The control box of our field robot needs its front half: face and both sides. The rear half exists. It is a U of back, floor and roof, 261 mm wide, 270 mm high and 138.5 mm deep, and must end up tightly sealed to yours. Its sheet is 2 mm thick and bent to an outside radius of 4 mm, and the front corners of floor and roof are rounded to 1.5 mm.

Measure from the centre of the face, with depth from the back's outer surface. Electronics fill x = ±113 and up to 115 mm above and below centre, and reach 130 mm deep. All of it has to come out forward for service, while the cables stay in place. A lid of 260 x 266 mm with a foam seal closes the service opening. Its twelve M4 screws are at (±41, ±126), (±123, ±126) and (±123, ±42).

The inside makes 37 W of heat on 35 °C days in full sun. There is dust and dew. Ten pieces a year.

Face and sides fold from one blank, which leaves no seams along the two upright front edges. The material is 5052-H32 sheet, 1.5 mm thick: it bends to a radius of its own thickness and welds well. The rear U fits between the sides, 264 − 3 = 261 mm apart, and the joint is welded tight.

The box is 140 mm deep, which puts the inside of the face 8.5 mm in front of the tallest unit.

The opening is 228 x 234 mm, so units spanning ±113 and ±115 mm pass straight out. An 18 mm rim remains all round. The twelve screw points lie in the middle of it, as 7.1 mm holes for pressed-in stand-offs that give the thin sheet proper M4 threads.

After welding it is powder-coated white, which takes up little sun yet radiates heat well.

The model, in CadQuery:

```python
"""Cover."""

import cadquery as cq

PROFILE_R = 4
COVER = 1.5
BOX_BACK = 2
BOX_WIDTH = 264
BOX_HEIGHT = 270
BOX_DEPTH = 140
BOX_WINDOW = (228, 234)
LID_POST_D = 7.1
BOX_LID_SCREWS = [(a * x, b * z) for x, z in ((41, 126), (123, 126), (123, 42)) for a in (-1, 1) for b in (-1, 1)]


def channel(width, depth, sheet, length):
    """A sheet bent to a U, whose back lies on z = 0."""
    outside = (
        cq.Workplane("XY")
        .box(width, length, depth, centered=(True, True, False))
        .faces("<Z").edges("|Y").fillet(2 * sheet)
    )
    inside = (
        cq.Workplane("XY", origin=(0, 0, sheet))
        .box(width - 2 * sheet, length, depth, centered=(True, True, False))
        .faces("<Z").edges("|Y").fillet(sheet)
    )
    return outside.cut(inside)


def make_cover():
    """Face and sides; the face's outside lies on z = 0, and z runs backward, so the brief's depth is 140 - z."""
    window = (
        cq.Workplane("XY")
        .box(*BOX_WINDOW, COVER, centered=(True, True, False))
        .edges("|Z").fillet(PROFILE_R)
    )
    screws = cq.Workplane("XY").pushPoints(BOX_LID_SCREWS).circle(LID_POST_D / 2).extrude(COVER)
    return (
        channel(BOX_WIDTH, BOX_DEPTH, COVER, BOX_HEIGHT)
        .faces(">Z").edges("|X").fillet(2 * BOX_BACK)
        .cut(window)
        .cut(screws)
    )


result = make_cover()
```
